A test stand's column, 100 mm wide, is too narrow to stand safely by itself. Design the foot that widens it; one goes on each side. Origin: floor level at the column's side face, midway along it; x points outward and z up.

- It bears on the column's face, which is 190 mm long, and on the floor.
- Two M8 bolts run along x through the column, at y = ±50, z = 56.
- The rig must be supported at least 110 mm from the column's centre in x and y, within a 300 x 300 mm floor area.
- At the point of tipping, the foot's outer edge carries the whole weight, 83 N.
- Some sites will add M8 floor anchors, drilled with the column in place.
- Indoor use; 1,000 pieces a year.

Stock angle already has the two faces that this job needs, so sawing and drilling are enough: no bending, welding or paint. I take 6061-T6 angle, 76.2 x 76.2 x 6.35 mm.

Its flat leg reaches 50 + 76.2 = 126 mm from the column's centre. A length of 250 mm gives 125 mm the other way. Both pass the 110 mm asked for.

With 83 N on the outer edge, the bending moment beside the upright leg is 83 x 70 mm = 5.8 N m. The section modulus is 250 x 6.35²/6 = 1,680 mm³, so the stress is only 3.5 MPa.

The upright leg has two 9 mm holes for the column bolts. Two more in the flat leg, 50 mm out and at y = ±100, take anchors. They lie 44 mm from the upright leg, which leaves room for a drill.

CAD program (CadQuery, mm):

```python
"""Post foot. The origin is the middle of its heel."""

import cadquery as cq

ANGLE_LEG, ANGLE_T, ANGLE_L = 76.2, 6.35, 250  # two feet of 3 x 3 x 1/4 inch angle
POST_BOLT_Y = (-50, 50)
POST_BOLT_Z = 56
ANCHOR_X, ANCHOR_Y = 50, (-100, 100)  # for M8 floor anchors, where the site asks for them
CLEAR = {2.5: 2.9, 3: 3.4, 4: 4.5, 5: 5.5, 8: 9}  # ISO 273, medium

foot = (
    cq.Workplane("XZ")
    .polyline([
        (0, 0),
        (ANGLE_LEG, 0),
        (ANGLE_LEG, ANGLE_T),
        (ANGLE_T, ANGLE_T),
        (ANGLE_T, ANGLE_LEG),
        (0, ANGLE_LEG),
    ])
    .close()
    .extrude(ANGLE_L / 2, both=True)
    .copyWorkplane(cq.Workplane("YZ"))
    .pushPoints([(y, POST_BOLT_Z) for y in POST_BOLT_Y])
    .circle(CLEAR[8] / 2)
    .cutBlind(ANGLE_T)
    .copyWorkplane(cq.Workplane("XY"))
    .pushPoints([(ANCHOR_X, y) for y in ANCHOR_Y])
    .circle(CLEAR[8] / 2)
    .cutBlind(ANGLE_T)
)

result = foot
```
